A pressed metal tray in a delivery robot, 430 mm wide, lies on this part, which spans the 440 mm between two flat uprights. Counted from the middle of the tray's underside, each upright offers M5 slot nuts at 30 mm to either side and 16 mm down; dishes on the tray below need the space deeper than 30 mm. The tray bears 100 N of food while a hand leans on its side rim with 150 N, 214 mm from the middle; spills and wiping reach the part, fingers touch its edges, and 4,000 are needed a year.

It must be shallow, yet stiff over 440 mm, so I fold a channel from 2.5 mm DC01 steel: 96 mm wide, sides 25 mm deep, open below. At 4,000 a year laser and press brake beat a die. Zinc plating handles the wiping, and the cut edges are broken for fingers.

Food gives 100 × 0.44/8 = 5.5 N m and the hand 150 × 0.44/4 = 16.5. Over 850 mm³ that is 26 MPa. The hand is off-centre, so 32 N m also twist the channel, half toward each end. If the tray gives no help, the twist bends the two sides in opposite ways: with a torsion constant of 730 mm⁴ and a warping constant of 26.7 × 10⁶ mm⁶, that adds about 88 MPa at mid-span, on the lower edge nearer the hand. Together that is about 115 MPa, under the 140 usually taken as DC01's lowest yield, and I would still test it. Sides only 15 mm deep would be too shallow: bending would give 72 MPa and the twist about 180, some 250 together. So the sides are as deep as the tabs, which still leaves 5 mm above the dishes' space.

A tab 78 mm wide folds down 25 mm at each end, with 5.5 mm holes on the slot nuts. The sides stop 10 mm short of the ends to leave room for that fold. Overall length is 439.8 mm, which allows for paint on the uprights.

The model, in build123d:

```python
"""Tray carrier. A shallow channel under a tray, with a tab down at each end; its top lies on z = 0."""

from build123d import *

CLEAR = {3: 3.4, 4: 4.5, 5: 5.5, 6: 6.6, 8: 9}  # clearance holes
COLUMN_D = 30
FACE_Y = 250
INNER_Y = FACE_Y - COLUMN_D
CORE_PITCH = 20
CORE_PORTS = [(k - 1.5) * CORE_PITCH for k in range(4)]
SLOT_X = CORE_PORTS[-1]
BEAM_T, BEAM_W, BEAM_H, BEAM_TAB, BEAM_TAB_W, BEAM_SCREW_Z = 2.5, 96, 25, 25, 78, 16  # tray carriers; the deep sides resist the twist of a hand on the tray's rim
BEAM_PLAY = 0.1  # at each end, for the paint on the uprights


def bent(points, t, plane, radius=None):
    """Section of a sheet t thick along a centre line, bent to an inside radius of t unless another is given."""
    radius = radius or t
    corners = [Vector(*p) for p in points]
    ways = [(b - a).normalized() for a, b in zip(corners, corners[1:])]
    lefts = [Vector(-w.Y, w.X) for w in ways]
    mitres = [lefts[0], *((a + b) / (1 + a.dot(b)) for a, b in zip(lefts, lefts[1:])), lefts[-1]]
    left, right = ([p + m * (s * t / 2) for p, m in zip(corners, mitres)] for s in (1, -1))
    with BuildSketch(plane) as section:
        Polygon(*right, *left[::-1], align=None)
        for k, (a, b) in enumerate(zip(ways, ways[1:]), 1):
            inside, outside = (left[k], right[k]) if a.cross(b).Z > 0 else (right[k], left[k])
            fillet(section.vertices().sort_by_distance(outside)[0], radius + t)
            fillet(section.vertices().sort_by_distance(inside)[0], radius)
    return section.sketch


t, side, end = BEAM_T, (BEAM_W - BEAM_T) / 2, INNER_Y - BEAM_PLAY - BEAM_T / 2
with BuildPart() as beam:
    extrude(bent([(-side, -BEAM_H), (-side, -t / 2), (side, -t / 2), (side, -BEAM_H)], t, Plane.XZ), amount=INNER_Y - 4 * t, both=True)
    extrude(bent([(-end, -BEAM_TAB), (-end, -t / 2), (end, -t / 2), (end, -BEAM_TAB)], t, Plane.YZ), amount=BEAM_TAB_W / 2, both=True)
    with BuildSketch(Plane.XZ):
        with Locations((-SLOT_X, -BEAM_SCREW_Z), (SLOT_X, -BEAM_SCREW_Z)):
            Circle(CLEAR[5] / 2)
    extrude(amount=INNER_Y, both=True, mode=Mode.SUBTRACT)

result = beam.part
```
